Six cables and tubes run down the hollow axis of a robot's swivel, past a fast input shaft that would chafe them. A guard is needed between the two.

- The guard is carried by the column's foot, a 12 mm aluminium floor with a 43 mm hole. Heights are from that floor's top.
- Under the floor the input shaft has a 46 mm bore, and then a pulley with a 45 mm bore that ends at -110.5. Both turn at up to 1,290 rpm and must not be touched.
- The bundle is 26 mm across and turns by up to 165 degrees each way against the guard. Its own twist is spread over some 600 mm, most of it above the guard.
- Above the floor, 112 mm across is free, between the heads of the twelve M6 screws that hold the foot.
- The guard must shed no metal dust in a cleanroom, and be removable from above.
- 120 are made each year.

A thin tube with a collar does it. The outside is 42.85 mm, a close fit in the foot's 43 mm hole, so the foot keeps it central. That leaves about 1.1 mm to the pulley and 1.6 to the shaft. The 39 mm bore leaves 6.5 mm round the bundle.

The tube is 112 mm long below the collar, so it ends 1.5 mm past the pulley and no lead can reach a turning edge.

Acetal is kind to cable sheaths, needs no grease and can't shed metal. It also turns well at a wall of 1.9 mm, from rod, with the collar faced afterwards in a collet.

The collar, 61 mm across and 2 mm thick, is held from above by two M3 screws 26 mm either side of the axis. A 1 mm chamfer rounds off the upper mouth for the leads.

CAD program (CadQuery, mm):

```python
"""Swivel sleeve."""

import cadquery as cq

DECK_Z = 120
EAR_Z = 113
DRIVE_TEETH_W = 18
SERVO_400 = dict(side=60, length=90, pilot=50, circle=70, thread=5, shaft=14, stub=30, key=5, proud=2, belt=20.5)
WAVE_40 = dict(outer=170, flange=36, circle=158, output=135, height=62, spigot=None, output_circle=122, thread=6, pilot=100,
               shaft=59, bore=46, stub=22, shaft_circle=52.5, shaft_thread=4, ratio=51)
LEAD_IN = 0.5
SLIP = 0.15
CLEARANCE = {3: 3.4, 4: 4.5, 5: 5.5, 6: 6.6, 8: 9, 12: 13.5}


def both_edges(points):
    """The points and their mirror images about y = 0."""
    return [(x, side * y) for side in (1, -1) for x, y in points if y or side > 0]


def spun(profile):
    """Revolves a section of (diameter, z) or (diameter, z, chamfer) about an upright axis."""
    return cq.Workplane("XZ").polyline(section(profile)).close().revolve(360, (0, 0), (0, 1))


def section(profile):
    """The (radius, z) corners of a turned section, with its chamfers."""
    points, corners = [cq.Vector(p[0] / 2, p[1]) for p in profile], []
    for k, (point, (_, _, *size)) in enumerate(zip(points, profile)):
        neighbours = (points[k - 1], points[(k + 1) % len(points)])
        corners += [point + (other - point).normalized() * size[0] for other in neighbours] if size else [point]
    return [(p.x, p.y) for p in corners]


COLUMN_FOOT_Z = DECK_Z + WAVE_40["height"]
SWIVEL_BELT_Z = EAR_Z - SERVO_400["belt"]


def sleeve_d(wave):
    return wave["bore"] - 3


def sleeve_profile(wave, length):
    """Keeps cables off the reducer's fast shaft; its collar lies on z = 0."""
    d = sleeve_d(wave)
    return [(d - 4, -length, LEAD_IN), (d - SLIP, -length, LEAD_IN), (d - SLIP, 0), (d + 2 * COLLAR_W, 0), (d + 2 * COLLAR_W, COLLAR_T), (d - 4, COLLAR_T, 1)]


def sleeve_points(wave):
    return both_edges([(0, (sleeve_d(wave) + COLLAR_W) / 2)])


FOOT_FLOOR, COLLAR_W, COLLAR_T = 12, 9, 2
SWIVEL_SLEEVE = sleeve_profile(WAVE_40, COLUMN_FOOT_Z + FOOT_FLOOR - SWIVEL_BELT_Z + DRIVE_TEETH_W / 2 + 1.5)

sleeve = (
    spun(SWIVEL_SLEEVE)
    .faces(">Z")
    .workplane(origin=(0, 0, COLLAR_T))
    .pushPoints(sleeve_points(WAVE_40))
    .hole(CLEARANCE[3], COLLAR_T)
)

result = sleeve
```
